Design the base that holds 96 sample tubes. Datum: footprint centre, z = 0 on the bench; sizes in mm.

Footprint 127.76 x 85.48 ±0.25. Tubes stand 12 x 8 at 9 pitch, undersides at z 1, codes read from below. Each has a foot 5.7 across, a conical shoulder from there (z 5.6) to 7.4 (z 6.5), and a body widening to 7.8 at z 30. Eight ribs, 0.8 wide, 6.7 across, pointed below z 3.3, pass on 70 N mm; tubes arrive at any angle.

A cover, 124.9 x 82.6 inside, rests at z 26. At each end its hook, 11 wide, pulls up with 20 N on a 45° face, 5 wide, from x 57.1, z 29.5 to x 56.0, z 28.4; a blade behind it reaches x 59.7. Racks stack on covers whose flat top ends at y ±41.45. Range -80 to +100 °C; 100,000 a year.

The footprint tolerance and the cold point to PC, which shrinks little and stays tough. At this volume it is injection moulded in one piece, with 0.5° draft.

- A 1.6 mm skirt rises to a ledge at 26 mm. Inside it a step of 124.4 x 82.1 mm leads the cover on with 0.25 mm a side.
- Each cell has a conical ring seat for the shoulder and round guides about 0.1 mm a side clear of the body.
- Notches 1.1 mm wide take the ribs. The teeth between them are pointed, 25° a side, so a tube dropped at any angle slides in. Their lower flanks are upright and take the torque without lifting the tube.
- A 5.85 mm window in each floor shows the code.
- A slot at each end has an edge bevelled at 45° below, to match the hook.
- The skirt overlaps the cover below by only 0.3 mm, so six web feet stand on it too.

The part in CadQuery (millimetres):

```python
"""Rack."""

from math import radians, tan
import cadquery as cq

DRAFT = 0.5
WALL = 1.2
PLAY = 0.25
FOOT_L, FOOT_W, FOOT_R = 127.76, 85.48, 2  # ANSI/SLAS 1 footprint
COLUMNS, ROWS, PITCH = 12, 8, 9  # ANSI/SLAS 4 well positions
LEDGE_Z, DECK_Z = 26, 30
DECK_CUT, DECK_LEAD = 6.2, 0.4  # the cut corners mark row H
GROOVE_X, GROOVE_R, GROOVE_DEPTH = 56, 1.5, 0.35
MARKS, MARK_D, MARK_Y, MARK = 6, 3, 38.3, 0.1  # ejector marks along the deck
CELL, CELL_LEAD = 7.7, 0.5
GUIDE_D = 8  # round guides, sunk into the square cell's walls, keep the tube upright
SKIRT, BLOCK_WALL = 1.6, 1.4
FLOOR_Z, FLOOR_T = 3.3, 3.2  # cell floors
WINDOW_D, SEAT_D = 5.85, 7  # code window and bore of the ring seat
NOTCH_W, NOTCH_H, ROOF = 1.1, 1, 25  # twist-lock notches; the teeth between them are pointed, ROOF degrees a side
WEBS, WEB_T, WEB_PITCH = 3, 1.5, 36  # webs that back the long sides against a gripper
WEB_FOOT = 4.5  # their feet stand on the cover below in a stack
POST_D, POST_Z = 3, 1.5  # gate post under the middle; it ends above the base, and its sprue is drilled off
TUBE_Z = 1
HEEL_D = 7.4
STEM_D, STEM_Z = 5.6, 4.6
SHOULDER_Z = FLOOR_Z + FLOOR_T - TUBE_Z
KEYS = 8
COVER_L = 127.3
COVER_W = 85
DIMPLE_D = 2.5
DIMPLE = DIMPLE_D / 2 / tan(radians(59))
DECK_L, DECK_W = COVER_L - 2 * (WALL + PLAY), COVER_W - 2 * (WALL + PLAY)
LATCH_X = 56.1
PLATE_X = 3.6
PLATE_BACK = 2.2
LATCH_PLAY = 0.15
SLIT = 1
HOOK_W = 11
HOOK_T = 1.1
HOOK_PLAY = 0.1
BEVEL = 0.7  # at 45 degrees, under the slot's inner edge
HEAD_X = PLATE_BACK - HOOK_PLAY
HOOK_X = HEAD_X - HOOK_T
SLOT_W = HOOK_W + 3 * SLIT


def lean(height):
    """How far a drafted wall moves over this height."""
    return height * tan(radians(DRAFT))


def upward(z):
    """A level workplane at this height."""
    return cq.Workplane("XY", origin=(0, 0, z))


def downward(z):
    """A level workplane whose sketches are drawn out downward."""
    return cq.Workplane(cq.Plane((0, 0, z), (1, 0, 0), (0, 0, -1)))


def rounded(length, width, radius):
    """A rectangle with rounded corners."""
    return cq.Sketch().rect(length, width).vertices().fillet(radius)


def deck_outline(length, width, cut):
    """A rectangle with the two corners at row H cut off."""
    x, y = length / 2, width / 2
    points = [(cut - x, -y), (x - cut, -y), (x, cut - y), (x, y), (-x, y), (-x, cut - y)]
    return cq.Sketch().face(cq.Wire.makePolygon([cq.Vector(*p) for p in points], close=True))


def dimple(z):
    """What the point of the drill that takes off a sprue leaves in the underside at this height."""
    return cq.Workplane(obj=cq.Solid.makeCone(DIMPLE_D / 2, 0, DIMPLE, cq.Vector(0, 0, z)))


def corner_grooves(width, depth, height):
    """The four upright grooves in the long sides."""
    groove = cq.Solid.makeCone(GROOVE_R, GROOVE_R + lean(height), height)
    return (
        cq.Workplane("XY")
        .rarray(2 * GROOVE_X, width + 2 * (GROOVE_R - depth), 2, 2)
        .eachpoint(lambda loc: groove.moved(loc))
    )


def cell():
    """The room for one tube: square cell, round guides, conical ring seat, and pointed teeth round the code window."""
    floor_top, mouth_z = FLOOR_Z + FLOOR_T, DECK_Z - CELL_LEAD
    seat_z = floor_top - (SHOULDER_Z - STEM_Z) * (HEEL_D - SEAT_D) / (HEEL_D - STEM_D - 2 * lean(STEM_Z))
    funnel = NOTCH_W / 2 + (FLOOR_T - NOTCH_H) * tan(radians(ROOF))
    notch = (
        cq.Workplane("YZ")
        .polyline([
            (-NOTCH_W / 2, FLOOR_Z), (NOTCH_W / 2, FLOOR_Z), (NOTCH_W / 2, FLOOR_Z + NOTCH_H),
            (funnel, floor_top), (-funnel, floor_top), (-NOTCH_W / 2, FLOOR_Z + NOTCH_H),
        ])
        .close()
        .extrude(CELL / 2)
    )
    notches = notch.rotate((0, 0, 0), (0, 0, 1), 180 / KEYS)
    for k in range(1, KEYS):
        notches = notches.union(notch.rotate((0, 0, 0), (0, 0, 1), 360 * (k + 0.5) / KEYS))
    notches = notches.intersect(cq.Workplane("XY").circle(SEAT_D / 2).extrude(floor_top))

    square = downward(mouth_z).rect(CELL, CELL).extrude(mouth_z - floor_top, taper=DRAFT)
    lead = downward(DECK_Z).rect(CELL + 2 * CELL_LEAD, CELL + 2 * CELL_LEAD).extrude(CELL_LEAD, taper=45)
    bore = (
        cq.Workplane("XZ")
        .polyline([
            (0, FLOOR_Z), (WINDOW_D / 2, FLOOR_Z), (WINDOW_D / 2, seat_z), (SEAT_D / 2, seat_z), (HEEL_D / 2, floor_top),
            (GUIDE_D / 2 - lean(DECK_Z - floor_top), floor_top), (GUIDE_D / 2, DECK_Z), (0, DECK_Z),
        ])
        .close()
        .revolve(360, (0, 0), (0, 1))
    )
    return square.union(lead).union(bore).union(notches)


def rack_hollow():
    """The open underside, round the block of cells and its webs."""
    under_deck = DECK_Z - WALL
    skirt = (
        cq.Workplane("XY")
        .placeSketch(rounded(FOOT_L - 2 * SKIRT, FOOT_W - 2 * SKIRT, FOOT_R - SKIRT))
        .extrude(LEDGE_Z - SKIRT, taper=DRAFT)
    )
    step = (
        upward(LEDGE_Z - SKIRT)
        .placeSketch(deck_outline(DECK_L - 2 * WALL, DECK_W - 2 * WALL, DECK_CUT - WALL / 2))
        .extrude(under_deck - LEDGE_Z + SKIRT, taper=DRAFT)
    )
    block = (
        downward(under_deck)
        .placeSketch(rounded((COLUMNS - 1) * PITCH + CELL + 2 * BLOCK_WALL, (ROWS - 1) * PITCH + CELL + 2 * BLOCK_WALL, BLOCK_WALL))
        .extrude(under_deck - FLOOR_Z, taper=DRAFT)
    )
    webs = (
        downward(under_deck)
        .rarray(WEB_PITCH, 1, WEBS, 1)
        .rect(WEB_T, FOOT_W)
        .extrude(under_deck - FLOOR_Z, taper=DRAFT)
    )
    feet = (
        downward(under_deck)
        .rarray(WEB_PITCH, FOOT_W - WEB_FOOT, WEBS, 2)
        .rect(WEB_T, WEB_FOOT)
        .extrude(under_deck, taper=DRAFT)
    )
    post = cq.Workplane(
        obj=cq.Solid.makeCone(POST_D / 2, POST_D / 2 + lean(FLOOR_Z), FLOOR_Z - POST_Z, cq.Vector(0, 0, POST_Z))
    )
    return skirt.union(step).cut(block).cut(webs).cut(feet).cut(post)


def deck_slot():
    """The slot that hook and blade fill between them, bevelled below for the barb."""
    edge, front, under = LATCH_X + HOOK_X - HOOK_PLAY, LATCH_X + PLATE_X + LATCH_PLAY, DECK_Z - WALL
    return (
        cq.Workplane("XZ")
        .polyline([(edge - BEVEL, under), (front, under), (front, DECK_Z), (edge, DECK_Z), (edge, under + BEVEL)])
        .close()
        .extrude(SLOT_W / 2, both=True)
    )


room, slot = cell(), deck_slot()
foot = (
    cq.Workplane("XY")
    .placeSketch(rounded(FOOT_L, FOOT_W, FOOT_R))
    .extrude(LEDGE_Z, taper=DRAFT)
    .cut(corner_grooves(FOOT_W, GROOVE_DEPTH, LEDGE_Z))
)
deck = (
    upward(LEDGE_Z)
    .placeSketch(deck_outline(DECK_L, DECK_W, DECK_CUT).vertices().fillet(1))
    .extrude(DECK_Z - LEDGE_Z, taper=DRAFT)
)
rack = foot.union(deck).faces(">Z").edges().chamfer(DECK_LEAD)
marks = downward(DECK_Z).rarray(2 * PITCH, 2 * MARK_Y, MARKS, 2).circle(MARK_D / 2).extrude(MARK)
rack = rack.cut(marks).cut(rack_hollow()).cut(dimple(POST_Z))
rack = rack.cut(slot).cut(slot.rotate((0, 0, 0), (0, 0, 1), 180))
rooms = cq.Workplane("XY").rarray(PITCH, PITCH, COLUMNS, ROWS).eachpoint(lambda loc: room.val().moved(loc))
rack = rack.cut(rooms)

result = rack
```
